- Holds a camera mast upright on the lid of a field robot's equipment box.
- The mast is a round stainless steel tube, 32 mm outside. It must come out for transport or repair with a hand key, and must not turn in use.
- The lid is flat. Four M5 threads lie under it on a 68 mm circle, at 45° to the robot's length.
- The camera is about 745 mm above the lid. Allow for someone grabbing the mast there with 100 N, which makes 75 N m at the lid.
- The tube's cable leaves through its side, 50 mm above the tube's lower end; keep that clear.
- Outdoors, with salt spray.
- 20 a year.

A flange with a socket, turned in one piece from aluminium 6061-T6, needs no weld that could pull the mast out of upright.

The flange is 82 mm across and 6 mm thick, with four 5.5 mm holes. The socket is 32.2 mm in bore and 30 mm deep. It ends 20 mm below the tube's cable outlet. An M6 set screw through its side, 25 mm up, stops the tube from turning and lets go with one key.

Outside, the socket is 44 mm, so its wall is 5.9 mm. At the top of the cone the 75 N m give 75,000 / 5,960 = 13 N/mm². The cone widens to 54 mm at the flange and spreads the load there. It still leaves about 2 mm beside the 9.5 mm screw heads.

A 12 mm hole passes through the floor, but the lid closes it, and the tube's end stands on the floor round it. With this hole alone, salt water that runs down the tube stands in the socket. There bare aluminium corrodes against the stainless tube and can seize it, and then the key alone does not free the mast. So a groove 4 mm wide and 2 mm deep runs under the flange, through this hole and out to the rim between two screws, opposite the set screw, where the lid's edge is nearest. At the groove's inner end, a 5 mm hole drains the gap round the tube, on the side where the set screw holds it open. A film of water still clings in so narrow a gap, so the foot is anodised; grease the tube's end each time it goes in.

The model, in FreeCAD:

```python
"""Mast foot."""

import math
import FreeCAD as App
import Part
from FreeCAD import Vector

CLEAR = {3: 3.4, 4: 4.5, 5: 5.5, 6: 6.6, 8: 9}
LEAD_IN = 0.5
MAST_D = 32
MAST_PCD = 68
MAST_FLANGE = 6
DRAIN_W, DRAIN_H, DRAIN_D = 4, 2, 5  # groove under the flange, and the hole that leads into it


def polar(r, angle):
    return r * math.cos(math.radians(angle)), r * math.sin(math.radians(angle))


def ring(pcd, count, start=0):
    """Places on a pitch circle."""
    return [polar(pcd / 2, start + 360 * k / count) for k in range(count)]


# Half the section of a turned piece, with a lead-in chamfer on each square edge
flange_r = MAST_PCD / 2 + 7
bore_r = (MAST_D + 0.2) / 2
section = [
    (flange_r - LEAD_IN, 0),
    (flange_r, LEAD_IN),
    (flange_r, MAST_FLANGE - LEAD_IN),
    (flange_r - LEAD_IN, MAST_FLANGE),
    (27, MAST_FLANGE),
    (22, 14),
    (22, 36 - LEAD_IN),
    (22 - LEAD_IN, 36),
    (bore_r + LEAD_IN, 36),
    (bore_r, 36 - LEAD_IN),
    (bore_r, MAST_FLANGE),
    (6 + LEAD_IN, MAST_FLANGE),
    (6, MAST_FLANGE - LEAD_IN),
    (6, LEAD_IN),
    (6 + LEAD_IN, 0),
]
points = [Vector(r, 0, z) for r, z in section]
profile = Part.Face(Part.makePolygon(points + points[:1]))
foot = profile.revolve(Vector(0, 0, 0), Vector(0, 0, 1), 360)

for x, y in ring(MAST_PCD, 4, 45):
    foot = foot.cut(Part.makeCylinder(CLEAR[5] / 2, MAST_FLANGE, Vector(x, y, 0)))
foot = foot.cut(Part.makeCylinder(6 / 2, 8, Vector(0, 22, 25), Vector(0, -1, 0)))

# The lid closes the floor's hole: a groove drains it past the rim, and a hole under the set screw drains the gap round the tube. Anodised when finished
groove = Part.makeBox(DRAIN_W, MAST_PCD, DRAIN_H, Vector(-DRAIN_W / 2, MAST_D / 2 - MAST_PCD, 0))
foot = foot.cut(groove)
foot = foot.cut(Part.makeCylinder(DRAIN_D / 2, MAST_FLANGE + 1, Vector(0, MAST_D / 2, 0)))

result = foot.removeSplitter()
Part.show(result)
```
